- Upper half of a small infrared remote. It holds the cells and frames a thumb pad.
- Datum: middle of the remote's underside; y forward.
- Lower half: meets it at z 6.7, outline 35 x 55 mm. It sends 1.7 x 6 mm screws up at (±8.5, −3.3), heads seated at z 2.8, through a board whose top is at z 4.8.
- Two 3 mm infrared lamps look forward through the front wall at x ±6.2, centred on the seam at z 6.7, tips at y 27.4. Each half leaves room for half of each lamp.
- Three LR44 cells, up to 11.6 x 5.4 mm each, in a row across at y −13.8, z 10.6. At each end stands a sprung contact plate, 6 mm wide, its back at x ±9.7. Its solder tab, 2.4 mm wide, runs down through the trough to z 1.6.
- Pad: 25.2 mm wide, y 1.5 to 22, top at z 17, rocking ±8° on 1.6 mm pins at z 13.2. Posts carry the pins from below. Lugs at x ±10 on its rear edge must be stopped at 8°.
- A cell cover sits behind the pad from z 11 up. It has two tongues, 3 x 1 mm, at x ±5.2, and a 1.7 mm screw from below at (0, −22.6), through a tower of the lower half that ends at z 6.3 and carries this part there.
- A thumb presses with 15 N; 200,000 a year.

Cells behind and pad in front ask for two levels: a deck at z 11 and a hood up to 15.6 round the pad, moulded in ABS as one piece.

The cell trough hangs from the deck. It is 12 mm wide, so the largest cells drop in with 0.4 mm to spare, and grooves at its ends take the contact plates. Placed here, the cells come out upward without opening the housing.

The hood's rear wall does several jobs through notches. One closes 0.1 mm over the pad's rear pin, and a notched rib ahead of the pad does the same for the front pin, so the pad needs no other fastening. Two stop the pad's lugs at 8°: 15 N at the pad's edge puts about 15 × 12.6/11.5 = 16 N on the outer corner of one. Two more take the cover's tongues.

Bosses reach down to the board's top at z 4.8 and clamp it; the screws grip 4 mm. The pad's opening leaves 0.3 mm all round. The wall is 1.4 mm at the seam.

The part in build123d (millimetres):

```python
"""Remote top."""

import math
from functools import cache
from build123d import *

WALL = 1.4
FLOOR = 1.2
RIB = 1.1
DRAFT = 1.0
PILOT_D = 1.35
CLEAR_D = 2.0
BOSS_D = 3.6
CAPTIVE_L = 10
CAPTIVE_GRIP = 4.1
KEEP_D = 1.4
BAY_X = 9.7
BAY_R = 6
CONTACT_W = 6
TAB_W = 2.4
TAB_SLOT = 0.26
GUIDE_X = 8.4
GUIDE_LIP = 0.6
BOARD_T = 0.8
REMOTE, REMOTE_SIDE, REMOTE_CORNER = (35, 55), 18.3, 7
REMOTE_SEAM, DECK_Z, HOOD_Z, HOOD_IN, COVER_Z = 6.7, 11, 15.6, 3.4, 18
PAD_X = 12.6
PAD_Y = (1.5, 22)
PAD_Z = (12.8, 17)
PAD_AXIS_Z = 13.2
PAD_PIN_D = 1.6
PAD_ROCK = 8
PAD_STOP_X, PAD_STOP_W, PAD_STOP_Z = 10, 3, (11, 12.6)
EMITTER_X = 6.2
EMITTER_TIP_Y = 27.4
REMOTE_BAY_Y, REMOTE_BAY_Z, REMOTE_SCREW, COVER_SCREW_Y, COVER_TONGUE_X = -13.8, 10.6, (8.5, -3.3), -22.6, 5.2
COVER_TOWER_Z = DECK_Z + CAPTIVE_GRIP - CAPTIVE_L + FLOOR
REMOTE_BAY = (REMOTE_BAY_Y, REMOTE_BAY_Z)
REMOTE_BOARD_Z = 4


def lean(length, angle=DRAFT):
    return abs(length) * math.tan(math.radians(angle))


def polar(r, angle):
    return r * math.cos(math.radians(angle)), r * math.sin(math.radians(angle))


def peg(a, b, d, draft=DRAFT):
    """A round boss or core from its root a to its free end b, where it is d across."""
    way = Vector(b) - Vector(a)
    if not draft:
        return Solid.make_cylinder(d / 2, way.length, Plane(a, z_dir=way))
    return Solid.make_cone(d / 2 + lean(way.length, draft), d / 2, way.length, Plane(a, z_dir=way))


def post(x, y, root, end, d, draft=DRAFT):
    return peg((x, y, root), (x, y, end), d, draft)


def block(xs, ys, root, end, draft=DRAFT):
    """An upright rib or core from the height root to its free end, where it has the sizes xs and ys."""
    (x0, x1), (y0, y1) = sorted(xs), sorted(ys)
    return Solid.make_loft([Wire.make_polygon([(x0 - g, y0 - g, z), (x1 + g, y0 - g, z), (x1 + g, y1 + g, z), (x0 - g, y1 + g, z)])
                            for z, g in ((root, lean(end - root, draft)), (end, 0))], ruled=True)


def about(middle, half):
    return middle - half, middle + half


def trough(bay, mouth, grow=0):
    """The room of three LR44 cells in a row, open toward the height mouth, with a grooved guide for a contact at each end; with grow, its walls."""
    y, z = bay
    way, r = math.copysign(1, mouth - z), BAY_R + grow
    plan = [(about(0, BAY_X + grow), 10)] if grow else [(about(0, GUIDE_X), 10), (about(0, BAY_X), CONTACT_W / 2 - GUIDE_LIP),
                                                         *(((side * BAY_X, side * (BAY_X - TAB_SLOT)), CONTACT_W / 2 + 0.05) for side in (1, -1))]
    first, *others = (block(xs, about(y, half), mouth + way, z - way * (r + 0.1), 0.6) for xs, half in plan)
    with BuildPart() as room:
        with BuildSketch(Plane.YZ):
            with BuildLine():
                ThreePointArc((y - r, z), (y, z - way * r), (y + r, z))
                Polyline((y + r, z), (y + r + lean(mouth - z), mouth), (y - r - lean(mouth - z), mouth), (y - r, z))
            make_face()
        extrude(amount=BAY_X + 3, both=True)
        add(first.fuse(*others) if others else first, mode=Mode.INTERSECT)
    return room.part


def tab_slots(bay, way):
    y, z = bay
    return [block((side * BAY_X, side * (BAY_X - TAB_SLOT)), about(y, TAB_W / 2 + 0.05), z + way * 5, z + way * 8, 0) for side in (1, -1)]


def remote_outline(z, inset, shorter=0, rounder=0):
    half, sag = REMOTE[0] / 2, REMOTE[1] / 2 - REMOTE_SIDE
    r = (half**2 + sag**2) / (2 * sag)
    x, end = half - inset, REMOTE[1] / 2 - inset - shorter
    y = end - (r - inset) + math.sqrt((r - inset) ** 2 - x**2)
    with BuildSketch(Plane.XY.offset(z)) as outline:
        with BuildLine():
            for way in (1, -1):
                Line((way * x, -way * y), (way * x, way * y))
                ThreePointArc((way * x, way * y), (0, way * end), (-way * x, way * y))
        make_face()
        fillet(outline.vertices(), REMOTE_CORNER + rounder - inset)
    return outline.sketch.face().outer_wire()


def remote_body(*rows):
    return Solid.make_loft([remote_outline(z, inset) for z, inset in rows], ruled=True)


def emitter_ports():
    return [Solid.make_cylinder(1.65, 6, Plane((side * EMITTER_X, EMITTER_TIP_Y - 4.2, REMOTE_SEAM), x_dir=(1, 0, 0), z_dir=(0, 1, 0))) for side in (1, -1)]


def remote_screws():
    """x, y, the height at which the base carries what is screwed to it, and the screw's hole. The cover's screw stays in the base."""
    return [(side * REMOTE_SCREW[0], REMOTE_SCREW[1], REMOTE_BOARD_Z, CLEAR_D) for side in (1, -1)] + [(0, COVER_SCREW_Y, COVER_TOWER_Z, KEEP_D)]


def pad_outline(grow):
    with BuildSketch() as outline:
        with BuildLine():
            x = PAD_X + grow
            CenterArc((0, PAD_Y[1] - PAD_X), x, 0, 180)
            Polyline((-x, PAD_Y[1] - PAD_X), (-x, PAD_Y[0] - grow), (x, PAD_Y[0] - grow), (x, PAD_Y[1] - PAD_X))
        make_face()
    return outline.sketch


def bulkhead_notches():
    """For the pad's rear pin and its two stops, and for the cover's tongues: x, half width, top."""
    stop = PAD_AXIS_Z + polar(PAD_STOP_Z[1] - PAD_AXIS_Z, PAD_ROCK)[0] + polar(PAD_STOP_X + PAD_STOP_W / 2, PAD_ROCK)[1]
    return [(0, PAD_PIN_D / 2 + 0.1, PAD_AXIS_Z + PAD_PIN_D / 2 + 0.1), *((side * x, half, top) for side in (1, -1) for x, half, top in ((PAD_STOP_X, PAD_STOP_W / 2 + 0.55, stop), (COVER_TONGUE_X, 1.7, DECK_Z + 1.1)))]


@cache
def make_remote_top():
    under = DECK_Z - FLOOR
    with BuildPart() as top:
        add(remote_body((REMOTE_SEAM, 0), (DECK_Z, lean(DECK_Z - REMOTE_SEAM))))
        add(remote_body((DECK_Z, lean(DECK_Z - REMOTE_SEAM)), (HOOD_Z, HOOD_IN)) & block((-20, 20), (0.05, 30), DECK_Z, HOOD_Z, 0.6))
        add(remote_body((REMOTE_SEAM, WALL), (under, WALL + 0.06)), mode=Mode.SUBTRACT)
        add(remote_body((under, WALL + 0.06), (DECK_Z - 0.3, WALL + 0.1), (HOOD_Z - FLOOR, HOOD_IN + 0.7)) & block((-20, 20), (PAD_Y[0] - 0.3, 30), under, HOOD_Z, 0.6), mode=Mode.SUBTRACT)
        add(block(about(0, 2.2), (PAD_Y[1] + 0.3, PAD_Y[1] + 2.5), HOOD_Z - FLOOR + 0.2, PAD_Z[0] - 0.3))
        with BuildSketch(Plane.XY.offset(HOOD_Z - FLOOR - 0.1)):
            add(pad_outline(0.3))
        extrude(amount=2, mode=Mode.SUBTRACT)
        # Cell trough, screw bosses and notches
        add(trough(REMOTE_BAY, DECK_Z, RIB) & block((-20, 20), (-30, 0), 0, under + 0.3, 0))
        add([block((side * (GUIDE_X + 0.15), side * (BAY_X + RIB + 0.1)), about(REMOTE_BAY_Y, CONTACT_W / 2 + 1.4), DECK_Z - 0.5, REMOTE_BAY_Z + 5) for side in (1, -1)])
        add([post(x, y, under, z + BOARD_T, BOSS_D) for x, y, z, _ in remote_screws()[:2]])
        add(post(0, COVER_SCREW_Y, under, COVER_TOWER_Z, BOSS_D + 0.4))
        add([trough(REMOTE_BAY, COVER_Z), *tab_slots(REMOTE_BAY, -1), *emitter_ports(), post(0, COVER_SCREW_Y, COVER_TOWER_Z - 1, DECK_Z + 1, CLEAR_D, 0.6)], mode=Mode.SUBTRACT)
        add([post(x, y, z, under + 0.2, PILOT_D - 0.1, 0.6) for x, y, z, _ in remote_screws()[:2]], mode=Mode.SUBTRACT)
        add([block(about(x, half), (0, PAD_Y[0]), under - 1, high, 0) for x, half, high in bulkhead_notches()], mode=Mode.SUBTRACT)
        add(block(about(0, bulkhead_notches()[0][1]), (PAD_Y[1], PAD_Y[1] + 1.7), under, bulkhead_notches()[0][2], 0), mode=Mode.SUBTRACT)
    return top.part


result = make_remote_top()
```
